One piece must serve as either side of a roller conveyor, 100 a year. Positions count from mid-length and the floor. It carries 28 rollers at 76.2 mm pitch on 11.1 mm hexagon axles, at 750.9 mm, with 381 mm between the sides. M8 bolts hold cross bars at ±1,054 mm (635 and 700 high) and 0 (635); from below, legs and braces at ±465, ±555, ±830 and ±980, and a control box at -305 and 20. M6 screws hold two motors at ±493 and ±573 (635 high), and, on top, guides and sensors in pairs 48 mm apart at 0, ±686, ±835 and ±1,008. The screws in top and bottom all stand 20 mm out from the face toward the rollers. Two cards, each on M4 screws 122 mm apart, sit at ±330 (680 high). Cables cross at 665 in 12 mm bushes: the cards' at ±245 and ±410, the sensors' at ±925 and 45. Rollers and cases load a side with 450 N, and a person may lean on it with 500 N.

A channel bent from 2.66 mm steel, 165 mm high and 2,134 mm long, gives the rollers a flat inner face, while its 38 mm flanges point outward. The lower flange takes legs and box, and the upper one guides and sensors. Its top is 6 mm below the rollers, so a case that overhangs doesn't rub.

The axle holes are hexagons 11.4 mm across flats, which stop the axles from turning. Sheet this thin holds too little thread, so the upper flange and the card positions get holes for clinch nuts.

To make one piece fit both sides, I cut the hole patterns of both into it; some stay empty. Another 27 holes of 9 mm (13 at 715, 12 at 635 and two in the lower flange, at 305 and -20 on the box's side) and six slots of 36 x 12 mm at 665 take nothing on either side, and can be left out. Across 1,810 mm between the legs, both loads give about 330 N m and 13 N/mm², so the sheet could be thinner for strength alone. The outline and the other holes are cut flat by laser, before two bends; the holes for the clinch nuts are drilled.

The part in CadQuery (millimetres):

```python
"""Side channel, drawn as the side with the motors. The side with box and sensors is the same piece turned half round, so their positions along it change sign here."""

import math
import cadquery as cq

CLEAR = {3: 3.4, 4: 4.5, 5: 5.5, 6: 6.6, 8: 9, 10: 11}  # clearance holes
CLINCH = {4: (5.4, 0.9, 7.9, 2), 6: (8.7, 0.9, 11, 4), 8: (10.5, 1.4, 12.7, 5.5)}  # self-clinching nuts: hole, shank, body, height
MOTOR_CARD_WIDTH = 110
EAR = 12
ROLLERS, ROLLER_PITCH, ROLLER_D, ROLLER_TOP, AXLE_AF = 28, 76.2, 48.3, 775, 11.1
ROLLER_Z = ROLLER_TOP - ROLLER_D / 2
CONVEYOR_L = ROLLERS * ROLLER_PITCH
BETWEEN_RAILS, RAIL_FLANGE, RAIL_H, RAIL_T = 381, 38, 165, 2.66
FRAME_Y = BETWEEN_RAILS / 2 + RAIL_FLANGE
RAIL_TOP = ROLLER_TOP - 6
RAIL_LOW = RAIL_TOP - RAIL_H
FLANGE_HOLE_Y = FRAME_Y - 18
ROLLER_MOTOR_X, ROLLER_MOTOR_Z, ROLLER_MOTOR_POSTS = CONVEYOR_L / 4, 660, (40, -25)
CARD_X, CARD_Z = 330, 680
CABLE_SLOTS, CABLE_SLOT_Z = (150, 450, 760), 665
CARD_HOLES, EYE_HOLES, CHANNEL_CABLE_HOLE = (245, 410), (-925, 45, 925), 12
TIE = 25.4
TIES = [(side * (CONVEYOR_L - TIE) / 2, z) for side in (-1, 1) for z in (635, 700)] + [(0, 635)]
LEG_X, PIVOT_BOLTS = 905, 75
BRACKET_X, BRACKET_BOLTS = 510, 45
GUIDE_POSTS_X = (686, 835)  # outer and inner
EYE_X = (-1008, 0, 1008)
MOUNT_SPAN = 48
BOX_SCREWS = (-305, 20)

ROLLER_X = [(k - (ROLLERS - 1) / 2) * ROLLER_PITCH for k in range(ROLLERS)]
WEB_Y = BETWEEN_RAILS / 2
RAIL_MID = RAIL_LOW + RAIL_H / 2
MOUNT_X = [*EYE_X, *(side * x for x in GUIDE_POSTS_X for side in (-1, 1))]
MOUNT_NUTS = [(x + side * MOUNT_SPAN / 2, FLANGE_HOLE_Y) for x in MOUNT_X for side in (-1, 1)]
CARD_NUTS = [(card * CARD_X + side * (MOTOR_CARD_WIDTH + EAR) / 2, CARD_Z) for card in (-1, 1) for side in (-1, 1)]
HANGER_X = [x + side * span for x, span in ((LEG_X, PIVOT_BOLTS), (BRACKET_X, BRACKET_BOLTS)) for side in (-1, 1)]
CARD_BUSHES = [(side * x, CABLE_SLOT_Z) for side in (-1, 1) for x in CARD_HOLES]
EYE_BUSHES = [(-x, CABLE_SLOT_Z) for x in EYE_HOLES]


def motor_post_points(x):
    return [(x + side * ROLLER_MOTOR_POSTS[0], ROLLER_MOTOR_Z + ROLLER_MOTOR_POSTS[1]) for side in (-1, 1)]


# bent sheet: each bend's inner radius is its thickness
inside = (
    cq.Workplane("XY", origin=(0, WEB_Y + RAIL_T, RAIL_MID))
    .box(CONVEYOR_L, RAIL_FLANGE - RAIL_T, RAIL_H - 2 * RAIL_T, centered=(True, False, True))
    .edges("|X and <Y")
    .fillet(RAIL_T)
)
channel = (
    cq.Workplane("XY", origin=(0, WEB_Y, RAIL_MID))
    .box(CONVEYOR_L, RAIL_FLANGE, RAIL_H, centered=(True, False, True))
    .edges("|X and <Y")
    .fillet(2 * RAIL_T)
    .cut(inside)
)

# web
channel = (
    channel.copyWorkplane(cq.Workplane("XZ", origin=(0, WEB_Y, 0)))
    .pushPoints([(x, ROLLER_Z) for x in ROLLER_X])
    .polygon(6, (AXLE_AF + 0.3) / math.cos(math.pi / 6))
    .cutBlind(-RAIL_T)
    .pushPoints([(side * x, CABLE_SLOT_Z) for side in (-1, 1) for x in CABLE_SLOTS])
    .slot2D(36, 12)
    .cutBlind(-RAIL_T)
    .pushPoints(TIES)
    .circle(CLEAR[8] / 2)
    .cutBlind(-RAIL_T)
    .pushPoints([(x, 715) for x in ROLLER_X[1:-1:2]] + [(side * x, 635) for side in (-1, 1) for x in (110, 220, 380, 690, 840, 950)])
    .circle(CLEAR[8] / 2)
    .cutBlind(-RAIL_T)
    .pushPoints(motor_post_points(ROLLER_MOTOR_X) + motor_post_points(-ROLLER_MOTOR_X))
    .circle(CLEAR[6] / 2)
    .cutBlind(-RAIL_T)
    .pushPoints(CARD_NUTS)
    .circle(CLINCH[4][0] / 2)
    .cutBlind(-RAIL_T)
    .pushPoints(CARD_BUSHES + EYE_BUSHES)
    .circle(CHANNEL_CABLE_HOLE / 2)
    .cutBlind(-RAIL_T)
)

# lower flange
channel = (
    channel.copyWorkplane(cq.Workplane("XY", origin=(0, 0, RAIL_LOW)))
    .pushPoints([(side * x, FLANGE_HOLE_Y) for side in (-1, 1) for x in (*HANGER_X, *BOX_SCREWS)])
    .circle(CLEAR[8] / 2)
    .cutBlind(RAIL_T)
)

# upper flange
channel = (
    channel.copyWorkplane(cq.Workplane("XY", origin=(0, 0, RAIL_TOP)))
    .pushPoints(MOUNT_NUTS)
    .circle(CLINCH[6][0] / 2)
    .cutBlind(-RAIL_T)
)

result = channel
```
